A drone's mapping camera must drop out of the belly as a unit, and must not go back in the wrong way round. Datum: middle of the belly opening, y aft, z up from the wing's chord plane. The opening is 141 x 119 mm, in a curved 1.2 mm shell about 73 mm down. Two rails overhead have their undersides at z = -10 and their inner edges at x = ±54, with M4 threads 4 mm deep at x = ±62.5, y = ±50. Spars cross above: 25 mm at y = -50, z = 10.5, and 14 mm at y = 35, z = 8. The camera, 100 x 74 x 34 mm and 0.4 kg, has its top at z = -6 and its middle at y = -6. Its sides have M3 threads 24 mm either way from its middle and 14 below its top. Its lens, 56 mm across, ends at z = -66, over a 58 x 2 mm glass. Landings reach 7.5 g; 200 a year.

The drawer combines a curved belly panel with a camera frame, so I print it in PA12 and paint it. At 7.5 g the camera pulls with 29 N, which thin walls hold.

The floor is 2 mm thick, follows the belly and lies flush, with 0.5 mm round its edge. Two 1.6 mm cheeks stand against the camera's sides and take its screws. A long slot in each saves weight.

Four posts rise to the rails. M4 screws go up inside them from below and bear on 4 mm seats near the top, so the posts aren't squeezed over their length.

The glass drops into a ring from inside and rests on a 2.5 mm ledge at z = -69. That leaves 1 mm to the lens.

A key on one cheek rises to z = 12, 1.8 mm behind the rear spar. With the drawer turned round, it strikes the main spar before the posts reach the rails.

The model, in FreeCAD:

```python
"""Payload drawer. A flush piece of the belly with a window, two cheeks for the camera, four posts that are screwed up to the rails, and a key.
Here y runs aft from the aircraft's nose, so the middle of the belly opening lies at y = 765."""

import math
import FreeCAD as App
import Part
from FreeCAD import Vector

HANDS = (1, -1)  # left, right
SHELL = 1.2
SKIRT = 5
POD_ROWS = [
    (0, 0, 1040, 78, 82, 1), (26, 18, 1020, 78, 82, 1), (55, 80, 972, 77, 81, 1), (81, 168, 938, 73, 76, 1),
    (102, 262, 920, 69, 65, 0.95), (117, 345, 912, 65, 52, 0.85), (129, 418, 908, 61, 39, 0.7), (141, 478, 905, 57, 28, 0.5),
    (158, 526, 903, 51, 19, 0.3), (188, 560, 901, 44, 12, 0.12), (236, 576, 900, 39, 9, 0), (298, 580, 900, 35, 9, 0),
    (355, 580, 900, 33, 9, 0), *[(x, 580, 900, 32, 9, 0) for x in (410, 455, 490, 515, 535, 545)]]
STATIONS = [(math.sin(math.radians(4 * k)) / math.sin(math.radians(84))) ** 2 for k in range(22)]  # close at the nose
DRAWER, DRAWER_Y, DRAWER_SCREWS, DRAWER_WALL, DRAWER_SEAT = (140, 118), 765, (62.5, 50), 1.6, 4
DRAWER_KEY = (3, 7, 22)  # it rises behind the rear spar; with the drawer turned round, it strikes the main spar
CAMERA = (100, 74, 34)
CAMERA_Y = 759
CAMERA_SCREWS = (24, -20)
WINDOW, WINDOW_Z = (58, 2), -69
RAIL = (30, 20, 4, 120)
RAIL_Z = -6


def quad(x, y):
    """The four corners of a hole pattern."""
    return [(h * x, v * y) for v in HANDS for h in HANDS]


def naca(t, side):
    """Height of the NACA 4412 section at the share t of its chord, as a share of its greatest on that side."""
    thick = 0.6 * (0.2969 * math.sqrt(t) - 0.126 * t - 0.3516 * t ** 2 + 0.2843 * t ** 3 - 0.1036 * t ** 4)
    camber = 0.25 * (0.8 * t - t * t) if t < 0.4 else (0.2 + 0.8 * t - t * t) / 9
    return (thick + side * camber) / (0.099 if side > 0 else 0.029)


def row_point(row, t, side, edge):
    """A point of a row's section; edge is half the thickness of the trailing edge."""
    x, nose, tail, back, belly, share = row
    oval = 1 - (1 - min((t / 0.44) ** 0.5 * ((1.004 - t) / 0.564) ** 0.64, 1)) ** (1.15 if side > 0 else 1.35)
    height = (back if side > 0 else belly) * (share * oval + (1 - share) * naca(t, side))
    return Vector(x, nose + t * (tail - nose), side * (height + edge * t ** 4))


def row_line(rows, k, side, edge, wall):
    """The points of row k, moved inward by wall."""
    line = []
    for t in STATIONS:
        at = lambda i, u: row_point(rows[i], min(max(u, 0), 1), side, edge)
        across = at(k + 1, t) - at(k - 1, t) if 0 < k < len(rows) - 1 else Vector(1, 0, 0)
        along = at(k, t + 1e-4) - at(k, t - 1e-4) if t else Vector(0, 0, side)
        inward = along.cross(across).normalize() * side
        if t == 1:
            inward = Vector(across.y, -across.x, 0).normalize() + Vector(0, 0, -side)
        line.append(at(k, t) + inward * wall)
    return line


def curve(points):
    spline = Part.BSplineCurve()
    spline.interpolate(Points=points, Parameters=[float(k) for k in range(len(points))])
    return spline.toShape()


def half_body(rows, side, edge, wall):
    """The room inside one half of a lofted body, with a drafted skirt past its seam. It runs out flat behind the trailing edge."""
    sections, run_out = [], max(row[2] for row in rows) + 15
    for k in range(len(rows)):
        line = row_line(rows, k, side, edge, wall)
        a, b = line[0], line[-1]
        rear = [Vector(b.x, run_out, b.z), Vector(b.x, run_out + 1, -side * SKIRT)]
        skirt = Part.makePolygon([b, *rear, Vector(a.x, a.y - 0.5, -side * SKIRT), a])
        sections.append(Part.Wire([curve(line), *skirt.Edges]))
    return Part.makeLoft(sections, True, False, False, 8)


def pod_body(side, wall):
    return half_body([(-x, *rest) for x, *rest in POD_ROWS[:0:-1]] + POD_ROWS, side, SHELL + 0.5, wall)


def skin_face(body, side):
    """The curved face of a half body."""
    def height(face):
        u0, u1, v0, v1 = face.ParameterRange
        return side * face.valueAt((u0 + u1) / 2, (v0 + v1) / 2).z
    return max(body.Faces, key=height)


def rounded_prism(x, y, wide, long, radius):
    """A block with rounded corners that reaches down from z = 0."""
    block = Part.makeBox(wide, long, 100, Vector(x - wide / 2, y - long / 2, -100))
    return block.makeFillet(radius, [e for e in block.Edges if e.BoundBox.ZLength > 99])


def skin_layer(skin, prism, start, thick):
    """A sheet that follows the inside of the belly shell within a prism: it begins start outside that face and grows outward."""
    patch = skin.common(prism).Faces[0]
    return patch.translated(Vector(0, 0, -start)).extrude(Vector(0, 0, -thick))


posts, cheek = [(x, DRAWER_Y + y) for x, y in quad(*DRAWER_SCREWS)], CAMERA[0] / 2 + DRAWER_WALL / 2
top = RAIL_Z - RAIL[2]
belly_skin = skin_face(pod_body(-1, SHELL), -1)

# cheeks, webs and posts
parts = []
for h in HANDS:
    long = 2 * DRAWER_SCREWS[1] + DRAWER_WALL
    parts.append(Part.makeBox(DRAWER_WALL, long, 80, Vector(h * cheek - DRAWER_WALL / 2, DRAWER_Y - long / 2, top - 80)))
web = DRAWER_SCREWS[0] - cheek
for x, y in quad((cheek + DRAWER_SCREWS[0]) / 2, DRAWER_SCREWS[1]):
    parts.append(Part.makeBox(web, DRAWER_WALL, 80, Vector(x - web / 2, DRAWER_Y + y - DRAWER_WALL / 2, top - 80)))
for x, y in posts:
    parts.append(Part.makeCylinder(5.4, 80, Vector(x, y, top - 80)))

# key
parts.append(Part.makeBox(*DRAWER_KEY[:2], DRAWER_KEY[2] + DRAWER_SEAT, Vector(
    CAMERA[0] / 2, DRAWER_Y + DRAWER_SCREWS[1] + DRAWER_WALL / 2 - DRAWER_KEY[1], top - DRAWER_SEAT)))

# window frame
parts.append(Part.makeCylinder(WINDOW[0] / 2 + 2.5, 20, Vector(0, CAMERA_Y, WINDOW_Z + 3 - 20)))
drawer = parts[0].multiFuse(parts[1:]).removeSplitter()

# belly skin
drawer = drawer.cut(skin_layer(belly_skin, rounded_prism(0, DRAWER_Y, DRAWER[0] + 8, DRAWER[1] + 8, 10), 0.2, 50))
drawer = drawer.fuse(skin_layer(belly_skin, rounded_prism(0, DRAWER_Y, *DRAWER, 6), SHELL - 2, 2)).removeSplitter()

# window opening
drawer = drawer.cut(Part.makeCylinder(WINDOW[0] / 2 + 0.15, 10, Vector(0, CAMERA_Y, WINDOW_Z)))
drawer = drawer.cut(Part.makeCylinder(WINDOW[0] / 2 - 2.5, 30, Vector(0, CAMERA_Y, WINDOW_Z - 15)))

# screw holes in the posts
for x, y in posts:
    drawer = drawer.cut(Part.makeCylinder(4.1, 80, Vector(x, y, top - DRAWER_SEAT - 80)))
    drawer = drawer.cut(Part.makeCylinder(2.25, 20, Vector(x, y, top - DRAWER_SEAT - 10)))

# camera screws and slots in the cheeks
reach = cheek + 2
for v in HANDS:
    drawer = drawer.cut(Part.makeCylinder(
        1.7, 2 * reach, Vector(-reach, CAMERA_Y + v * CAMERA_SCREWS[0], CAMERA_SCREWS[1]), Vector(1, 0, 0)))
slot_y, slot_z, radius = DRAWER_Y - 2, -42, 24 / 2
half = 70 / 2 - radius
p1 = Vector(-reach, slot_y - half, slot_z - radius)
p2 = Vector(-reach, slot_y + half, slot_z - radius)
p3 = Vector(-reach, slot_y + half, slot_z + radius)
p4 = Vector(-reach, slot_y - half, slot_z + radius)
slot = Part.Wire([
    Part.LineSegment(p1, p2).toShape(),
    Part.Arc(p2, Vector(-reach, slot_y + half + radius, slot_z), p3).toShape(),
    Part.LineSegment(p3, p4).toShape(),
    Part.Arc(p4, Vector(-reach, slot_y - half - radius, slot_z), p1).toShape()])
drawer = drawer.cut(Part.Face(slot).extrude(Vector(2 * reach, 0, 0)))

result = drawer.removeSplitter()
Part.show(result)
```
